Two brass fittings pass through the front wall of a helium compressor: a refill inlet and, 54 mm to its right, a valve. A thin copper pipe joins them behind the wall. When someone tightens a gas line on the inlet, the spanner must not twist that pipe. Please design the piece that prevents it.

Take the inlet's axis and the wall's inner face as datum. Both fittings have hexagons 22.23 mm across flats, with two flats level, that start at this face and run at least 18 mm inward. Their corners are turned off over the first 1.1 mm. A nut in front of the wall clamps each fitting. From each lower flat a 6.35 mm pipe leaves downward, its axis 9 mm behind the face. The wall is 1.52 mm steel. Free room reaches 40 mm to the left, 120 mm to the right, and 50 mm up and down.

Allow for 10 N m on either fitting. The two arrive already joined and are pushed in from behind. 400 a year, indoors.

The torque has to go from the hexagons into the wall before it reaches the pipe. One flat plate with two hexagonal holes can do this, welded to the wall's inner face, if the holes fit closely where the corners bear.

The holes are 23.03 mm across their slanting flats, 0.8 more than the fittings, so that a joined pair still slips in when its spacing is slightly off. The same play at the level flats would allow a turn of about 4° before the corners bear, and that is too much. The pipe's root would move 0.7 mm sideways with the fitting, and soft copper pipe of this size bends for good from about 1 N m. The nuts in front resist this only by friction. So the level flats are only 22.48 mm apart, measured after coating, in the plate and the brazing jig alike. That leaves a turn of about 1°, or 0.2 mm at the pipe's root.

Even this bends the pipe for good. Spread evenly over its 98 mm, with a stiffness of 6.4 N m², it takes 6.4 × 0.020 / 0.098 = 1.3 N m, and more where the bend gathers at the root. So before the nuts are tightened, each hexagon must be turned clockwise, seen from the front, with 10 N m against its level flats. The soft pipe gives once, and a gas line tightened later turns the fitting no further. Undoing the line could turn it back by about 2° if the nut slips; this is still to be tried with 10 N m.

Only two corners touch then, one at each level flat, and each presses with 10 / (2 × 0.0062) = 0.81 kN. Because the corners are turned off near the wall, only 1.9 mm of the plate's 3.04 mm edge takes it, with 0.43 kN per millimetre. The two brass corners flatten a little there until a wide enough strip of each bears.

The plate could not be much thicker: the pipes begin 5.8 mm behind the wall, so 2.8 mm remain. At 100 × 36 mm it keeps 6.8 mm of steel above and below each hole and 9.7 mm at the ends.

It is laser-cut from DC01, because a laser makes inside hexagons as easily as round holes. It is powder coated with the wall.

The part in OpenSCAD (millimetres):

```openscad
// Refill keeper. Welded inside the front wall, it holds the hexagons of inlet and valve against turning.
// They are brazed to their link in a jig of the same plate.
// The origin lies midway between the two fittings, 27 mm to the right of the inlet's axis.
// z = 0 is the wall's inner face, and z points inward.
// INLET_AT and VALVE_AT are measured from the cabinet's middle and the floor; only their spacing counts here.

$fn = 96;

THICK = 3.04;
INLET_AT = [-44, 357];
VALVE_AT = [10, 357];
REFILL_KEEPER = [100, 36];  // a plate that takes a spanner's torque off the pipes
KEEPER_R = 3;
KEEPER_PLAY = 0.8;  // at the slanting flats, for the fittings' spacing
LEVEL_PLAY = 0.25;  // at the level flats, which stop a turn; measured after coating
REFILL_HEX = 22.225;
eps = 0.01;

module rounded_rectangle(size, r) {
    offset(r = r)
        square([size[0] - 2 * r, size[1] - 2 * r], center = true);
}

// Hexagon by its width across flats, with corners on the x axis
module hexagon(flats) {
    circle(r = flats / 2 / cos(30), $fn = 6);
}

module plate() {
    pitch = VALVE_AT[0] - INLET_AT[0];

    difference() {
        linear_extrude(THICK)
            rounded_rectangle(REFILL_KEEPER, KEEPER_R);

        for (x = [-pitch / 2, pitch / 2])
            translate([x, 0, -eps])
                linear_extrude(THICK + 2 * eps)
                    intersection() {
                        hexagon(REFILL_HEX + KEEPER_PLAY);
                        square([2 * REFILL_HEX, REFILL_HEX + LEVEL_PLAY], center = true);
                    }
    }
}

plate();
```
